We need 1,350 of these a year, nine to a robot. It is the fixed internal gear of the large joint drives, and the same piece must serve two gear sets.

Three pinions run in it: either 12 teeth at 27 mm from the axis, or 14 teeth at 26 mm. Both are module 1, 20 degrees, with a profile shift of +0.3. The ring therefore has 66 teeth. The worst reaction torque is 344 N m.

The aluminium case has a 76.00 mm seat, 13 mm deep, ending on a lip of 70 mm bore. The ring goes in from the open end, where a carrier turns 0.7 mm beyond the seat. Three 3 mm hardened pins stand in the case on a 76.6 mm circle, 120 degrees apart, and reach 7.3 mm out of the seat. The gear runs in grease for life.

At 344 N m each pinion presses with 344 / 0.033 / 3 = 3.5 kN, or 267 N per mm of a 13 mm face. That calls for hardened teeth, so the ring is 16MnCr5, case-hardened.

It is drilled, turned and broached. The teeth run right through, because a broach can't stop at a shoulder, and at this number it is far quicker than shaping 66 gaps.

The rim is ground to 76.08 mm for a press of 0.08. The torque doesn't rest on that press: three round grooves of 3.1 mm take the pins, at 344 / 0.0383 / 3 = 3.0 kN each. They are ground after hardening, since the quench moves them. The play lets the ring slide down the pins, which set its angle before the seat grips.

About 2.2 mm of steel is left between groove and tooth root. A 0.4 mm chamfer leads the rim in.

CAD program (build123d, mm):

```python
"""Leg ring gear. Its axis is z, the case's open end is up, and the lip that ends the seat is at z = -35.2."""

import math
from types import SimpleNamespace as Sizes
from build123d import *

CUT = Mode.SUBTRACT
FORE = (1, 0, 0)
LEFT = (0, 1, 0)
UP = (0, 0, 1)
LEAD_IN = 0.4
PRESS = 0.04
LEG = Sizes(
    name="Leg", size="Hip", gears="Leg", planets="Leg", board="Leg", d=107, outside=107, bore=96.2, length=79, nose=4, flange=3.5,
    bearing=(50, 80, 13), bearing_name="crossed roller bearing RB5013UU 50x80x13, sealed", bearing_grams=270,
    module_1=0.9, sun=15, wheel=45, shift_1=0.45, module_2=1, pinion=12, ring=66, shift_2=0.3,
    ring_d=76, ring_z=(-35.2, -22.2), ring_pin=(3, 20), lip_d=70,
    wheel_z=(-43.8, -36.8), dish=32, wheel_holes=(6.5, 24), seat_d=9.5, cross_pin=(3, 12), needle=(8, 12, 8), washer=(14, 0.5),
    carrier_d=71, carrier_z=(-21.5, -13.5), post_d=10, post_circle=52, post_foot=(15, 48.6), post_screw=(4, 12),
    plate_z=(-49.2, -45.2), socket=1.4, collar=23, mount_dowels=(0, 135, 225),
    hub_circle=38, hub_screw=5, hub_d=57, dowel=(6, 16), dowel_proud=5, dowel_angles=(0, 60, -60, 120, -120), mouth=(20, 9),
    mount_circle=90, mount_screw=4, mount_count=8, wall_pocket=(9, 34), key=(6, 8), key_z=-9.5, key_angles=(90, 270), seams=(-71, -75),
    shaft=12, tube=(8, 0.3), wired=True, rotor_bearing=("6901", 12, 24, 6, 15.8), web_z=(-51.6, -49.6), rotor_d=95,
    stator_d=88, stator_bore=54, stack=21, slots=36, motor_grams=(470, 165), hub_pad=None,
    poles=30, output_ring=20, rotor_track=42, case_circle=101.4, case_screw=3,
    board_d=88, cap_d=94, cap_h=12.5, cap_r=6, lead_circle=76, lead_d=2.4, board_hole=11, inner_socket=23, can_y=-12.5, window=(-17, 10),
)
BACKLASH = 0.05
RING_PIN_OUT = 0.3
RING_PIN_PLAY = 0.1


def polar(r, angle, about=(0, 0)):
    return (about[0] + r * math.cos(math.radians(angle)), about[1] + r * math.sin(math.radians(angle)))


def circle_of(count, d, first=0, about=(0, 0)):
    return [polar(d / 2, first + 360 * k / count, about) for k in range(count)]


def figure(*corners):
    """A closed outline through corners (u, v), or (u, v, radius) where it is rounded."""
    runs = []
    for k, corner in enumerate(corners):
        here = Vector(corner[:2])
        if len(corner) == 2:
            runs.append([here])
            continue
        back, on = ((Vector(corners[n % len(corners)][:2]) - here).normalized() for n in (k - 1, k + 1))
        half, r = math.acos(back.dot(on)) / 2, corner[2]
        leg = r / math.tan(half)
        runs.append([here + back * leg, here + (back + on).normalized() * (r / math.sin(half) - r), here + on * leg])
    with BuildSketch() as sketch:
        with BuildLine():
            for run, following in zip(runs, runs[1:] + runs[:1]):
                if len(run) == 3:
                    ThreePointArc(*run)
                if (following[0] - run[-1]).length > 1e-6:
                    Line(run[-1], following[0])
        make_face()
    return sketch.sketch


def prism(sketch, axis, start, end, mode=Mode.ADD, at=Location()):
    """Extrudes along x (the sketch is y, z), y (it is x, z) or z (it is x, y)."""
    plane, way = {"x": (Plane.YZ, FORE), "y": (Plane.XZ, LEFT), "z": (Plane.XY, UP)}[axis]
    placed = at * Pos(Vector(way) * min(start, end)) * plane.location * sketch
    extrude(placed, abs(end - start), dir=heading(at, way), mode=mode)


def turned(*profile, at=(Location(),), mode=Mode.ADD):
    """Revolves a profile of (diameter, z) or (diameter, z, corner radius) about z, at each place."""
    with BuildPart() as round_part:
        revolve(Plane.XZ * figure(*[(p[0] / 2, *p[1:]) for p in profile]), Axis.Z)
    add([place * round_part.part for place in at], mode=mode)


def sleeve(inside, outside, z0, z1, **more):
    turned((inside, z0), (outside, z0), (outside, z1), (inside, z1), **more)


def heading(place, way):
    return (place * Pos(way)).position - place.position


def gear(module, teeth, shift, first=0, inside=False):
    """Involute teeth of 20 degrees, the first at the angle `first`; inside: the room in a ring gear."""
    angle, pitch_r = math.radians(20), module * teeth / 2
    base = pitch_r * math.cos(angle)
    tip, root = (pitch_r + module * (shift + k) for k in ((1.25, -0.8) if inside else (1, -1.25)))
    half = (module * (math.pi / 2 + 2 * shift * math.tan(angle)) + (BACKLASH if inside else -BACKLASH)) / 2 / pitch_r

    def flank(r):
        roll = math.acos(min(base / r, 1))
        return math.degrees(half + math.tan(angle) - angle - math.tan(roll) + roll)

    foot = max(root, base)
    radii = (foot, 0.55 * foot + 0.45 * tip, tip)
    following = first + 360 / teeth
    with BuildLine() as tooth:
        ThreePointArc(*[polar(r, first - flank(r)) for r in radii])
        Line(polar(tip, first - flank(tip)), polar(tip, first + flank(tip)))
        ThreePointArc(*[polar(r, first + flank(r)) for r in reversed(radii)])
        gap = [polar(root, first + flank(foot)), polar(root, following - flank(foot))] if foot > root else []
        Polyline(polar(foot, first + flank(foot)), *gap, polar(foot, following - flank(foot)))
    return Face(Wire([Rot(0, 0, 360 * k / teeth) * edge for k in range(teeth) for edge in tooth.wire().order_edges()]))


def ring_pins(D):
    """Three pins lie between the ring gear and the housing, and take the drive's reaction torque."""
    return [Pos(*p, D.ring_z[0] + 0.3) for p in circle_of(3, D.ring_d + 2 * RING_PIN_OUT, 60)]


D = LEG

(z0, z1), outside = D.ring_z, D.ring_d + 2 * PRESS
with BuildPart() as ring:
    turned((0, z0), (outside - 2 * LEAD_IN, z0), (outside, z0 + LEAD_IN), (outside, z1), (0, z1))
    prism(gear(D.module_2, D.ring, D.shift_2, inside=True), "z", z0, z1, CUT)
    sleeve(0, D.ring_pin[0] + RING_PIN_PLAY, -1, z1 - z0, at=ring_pins(D), mode=CUT)

result = ring.part
```
